- Holds the left side of a small video camera at the nose of a racing drone, and softens knocks and vibration on their way to it.
- Datum: foot of a round metal post, on its axis. x points outboard, −y forward, z up.
- The post is 4 mm across and 20 mm tall, between two flat plates. The holder goes on from the top before the upper plate is fitted.
- The camera's flat side lies at x = −5.75. Its M2 thread, 3 mm deep, is at y = −5, z = 11.7, and is also the tilt axis.
- Pilots set the tilt between 25 and 45 degrees by hand; it must then stay put. An M2 × 5 screw with a 3.5 mm head is supplied.
- The drone crashes nose first many times a day.
- 2,000 a year.

A part that gives way and springs back suits daily nose-first crashes, so it is elastic: TPU, injection moulded.

A sleeve 6.6 mm across fits over the post. Its bore is 3.8 mm, so it stretches onto the 4 mm post and grips without a screw. At 20 mm tall, it is held captive by the two plates.

From the sleeve a cheek reaches forward past the tilt axis. Its outer face slants, so it thins from 5.3 mm at the axis to about 3 mm at the nose. It is deepest at the sleeve and tapers to a 5 mm flat at the nose. A round boss, 4.6 mm across, stands 1.3 mm in from the cheek and is all that touches the camera, so the camera's side turns clear of the cheek.

The screw head sits in a 4 mm recess with 2.5 mm of TPU beneath it. That leaves 2.5 mm of the screw for the 3 mm thread. Tightening squeezes the TPU, and its friction holds the tilt.

The model, in build123d:

```python
"""Left camera post."""

from build123d import *

UP = (Align.CENTER, Align.CENTER, Align.MIN)
M2_CLEAR = 2.2
POST_X, POST_Y = 12.75, 27
STANDOFF_D = 4
STANDOFF_H = 20
PIVOT_Y = -32
PIVOT_Z = 11.7
CAMERA_W = 14
SLEEVE_D = 6.6
SLEEVE_BORE = STANDOFF_D - 0.2  # the elastic sleeves stretch over their standoffs
CHEEK_X, CHEEK_T, CHEEK_NOSE, CHEEK_FLAT, CHEEK_FOOT = 8.3, 3, -35.8, 5, -30.4
BOSS_D, SCREW_SEAT_X, SCREW_BORE_D = 4.6, 9.5, 4


def rounded(corners):
    """A face from (x, y, radius) corners."""
    with BuildSketch(mode=Mode.PRIVATE) as sketch:
        with BuildLine():
            Polyline([c[:2] for c in corners], close=True)
        make_face()
        for x, y, r in corners:
            if r:
                fillet(sketch.vertices().sort_by_distance((x, y, 0))[0], r)
    return sketch.sketch


side = 1

r = SLEEVE_D / 2
cheek, nose, pivot = CHEEK_X - POST_X, CHEEK_NOSE + POST_Y, PIVOT_Y + POST_Y
across = lambda x: Plane((side * x, pivot, PIVOT_Z), z_dir=(side, 0, 0))
with BuildPart() as part:
    plan = [(cheek, 0, 0), (cheek, nose, 1), (cheek + CHEEK_T, nose, 1), (0.85 * r, -0.5 * r, 0), (0, 0.9 * r, 0)]
    extrude(rounded([(side * x, y, c) for x, y, c in plan]), STANDOFF_H, dir=(0, 0, 1))
    with BuildSketch(Plane.YZ):
        foot = CHEEK_FOOT + POST_Y
        Polygon((r, 0), (r, STANDOFF_H), (foot, STANDOFF_H), (nose + 0.2, PIVOT_Z + CHEEK_FLAT / 2), (nose + 0.2, PIVOT_Z - CHEEK_FLAT / 2),
                (foot, PIVOT_Z - 2 * CHEEK_FLAT + 1), (foot, 0), align=None)
    extrude(amount=SLEEVE_D, both=True, mode=Mode.INTERSECT)
    Cylinder(r, STANDOFF_H, align=UP)
    with BuildSketch(across(cheek)):
        Circle(BOSS_D / 2)
    extrude(amount=CAMERA_W / 2 - CHEEK_X)
    Hole(SLEEVE_BORE / 2)
    with Locations(across(POST_X / 2)):
        CounterBoreHole(M2_CLEAR / 2, SCREW_BORE_D / 2, 1.5 * POST_X - SCREW_SEAT_X)

result = part.part
```
